A side plate that squares bags swings on a 25 shaft, driven at one end by an air cylinder. Design the piece at that end; it both hangs the plate and takes the cylinder. From the shaft's axis, u towards the bag and w up:

- bronze bush on the shaft, 30 outside, 12 long
- cylinder's clevis pin at (−36, 55), 16 diameter, in a bush 20 outside and 12 long; the clevis is 16.4 wide inside
- end of a 12 thick bar, centred on u 49.5, from w −130 to −60: M6 threads at w −112 and −78, 6 mm dowels at −123 and −67, their spacing within 0.03
- back of the side plate at u 55.5
- a cross tie of the fork row, face at u −4, w −68 to −30. It must meet this piece squarely once the plate lags 3.5° outside the row, and carry it along.

The cylinder pushes 1178 N. The swing is 28°. Dust. 120 needed yearly.

Everything lies in one plane, so this is a 12 mm plate in 6061-T6, as thick as its bushes are long and loose in the 16.4 clevis. The laser cuts the outline; both bush seats, the holes and the slot are milled in one set-up to keep their distances.

The lower leg reaches u 55.5, so its front edge backs the side plate. Its rear edge slopes by 3.5°: when the plate lags that far, the edge lies flat on the cross tie instead of touching at a corner.

The upper dowel enters a 6 hole that places the bar. The lower one enters an 8 × 6.04 upright slot, which only aligns it, so the spacing can't stop assembly.

The lever's root is about 26 wide. 1178 N acting 38 above it gives 45 N m over 1330 mm³, about 34 MPa. Large fillets run into it on both sides. Anodised with the seats masked.

CAD program (FreeCAD, mm):

```python
"""Plate lever."""

from math import cos, radians, sin, tan
import FreeCAD as App
import Part
from FreeCAD import Vector

CLEAR = {4: 4.5, 5: 5.5, 6: 6.6, 8: 9, 10: 11, 12: 13}
LEAD = 0.5
PLAY = 0.04
DOWEL = 6
DOWEL_SLOT = (8, DOWEL + PLAY)  # length and width; it points at the hole that places the bar
BUSH_D = 20
LEVER_PIN = (-36, 55)
TIE_U = -10
TIE_T = 12
LEVER = [(-9, 27, 10), (-31, 77, 14), (-58, 61, 14)]
HANGER_T = 12
HANGER_BUSH = 30
SHEET_U = 55.5
PLATE_BAR_SCREW_W = (-112, -78)
PLATE_BAR_DOWEL_W = (-123, -67)
PLATE_LEAD = 3.5  # degrees that the side plate can lag outside the fork row before the cross tie meets this piece's rear edge
HANGER_BACK = [((TIE_U + TIE_T / 2) / cos(radians(PLATE_LEAD)) - w * tan(radians(PLATE_LEAD)), w, 6) for w in (-25, -122)]
HANGER_LEG = [(-22, -16, 12), *HANGER_BACK, (24, -135, 8), (SHEET_U, -135, 2), (SHEET_U, -24, 8), (22, 22, 18)]
PLATE_LEVER = [*HANGER_LEG, *LEVER, (-24, 6, 30)]


def outline(corners):
    """A polygon of (x, y, corner radius)."""
    points = [Vector(x, y, 0) for x, y, radius in corners]
    arcs = []
    for i, (x, y, radius) in enumerate(corners):
        p = points[i]
        u = (points[i - 1] - p).normalize()
        v = (points[(i + 1) % len(points)] - p).normalize()
        half = u.getAngle(v) / 2
        reach = radius / tan(half)
        middle = (u + v).normalize() * (radius / sin(half) - radius)
        arcs.append((p + u * reach, p + middle, p + v * reach))
    edges = []
    for i, (start, middle, end) in enumerate(arcs):
        edges.append(Part.LineSegment(arcs[i - 1][2], start).toShape())
        edges.append(Part.Arc(start, middle, end).toShape())
    return Part.Face(Part.Wire(edges))


def dowel_slot(x, y):
    """A slot about this point, along y."""
    length, width = DOWEL_SLOT
    r = width / 2
    h = length / 2 - r
    a, b = Vector(x + r, y - h, 0), Vector(x + r, y + h, 0)
    c, d = Vector(x - r, y + h, 0), Vector(x - r, y - h, 0)
    return Part.Face(Part.Wire([
        Part.LineSegment(a, b).toShape(),
        Part.Arc(b, Vector(x, y + length / 2, 0), c).toShape(),
        Part.LineSegment(c, d).toShape(),
        Part.Arc(d, Vector(x, y - length / 2, 0), a).toShape(),
    ]))


def drilled(shape, points, d):
    """Holes through the plate at these points."""
    for x, y in points:
        shape = shape.cut(Part.makeCylinder(d / 2, HANGER_T, Vector(x, y, 0)))
    return shape


def seat(shape, point, d):
    """A reamed or bored seat with its lead-in."""
    shape = drilled(shape, [point], d)
    return shape.cut(Part.makeCone(d / 2, d / 2 + LEAD, LEAD, Vector(*point, HANGER_T - LEAD)))


PLATE_BAR_U = SHEET_U - HANGER_T / 2
HANGER_DOWEL_SLOT, HANGER_DOWEL_HOLE = [(PLATE_BAR_U, w) for w in PLATE_BAR_DOWEL_W]  # the hole is the one nearer the pivot

plate = outline(PLATE_LEVER).extrude(Vector(0, 0, HANGER_T))
plate = seat(plate, (0, 0), HANGER_BUSH)
plate = seat(plate, LEVER_PIN, BUSH_D)
plate = drilled(plate, [(PLATE_BAR_U, w) for w in PLATE_BAR_SCREW_W], CLEAR[6])
plate = drilled(plate, [HANGER_DOWEL_HOLE], DOWEL)
plate = plate.cut(dowel_slot(*HANGER_DOWEL_SLOT).extrude(Vector(0, 0, HANGER_T)))

result = plate
Part.show(result)
```
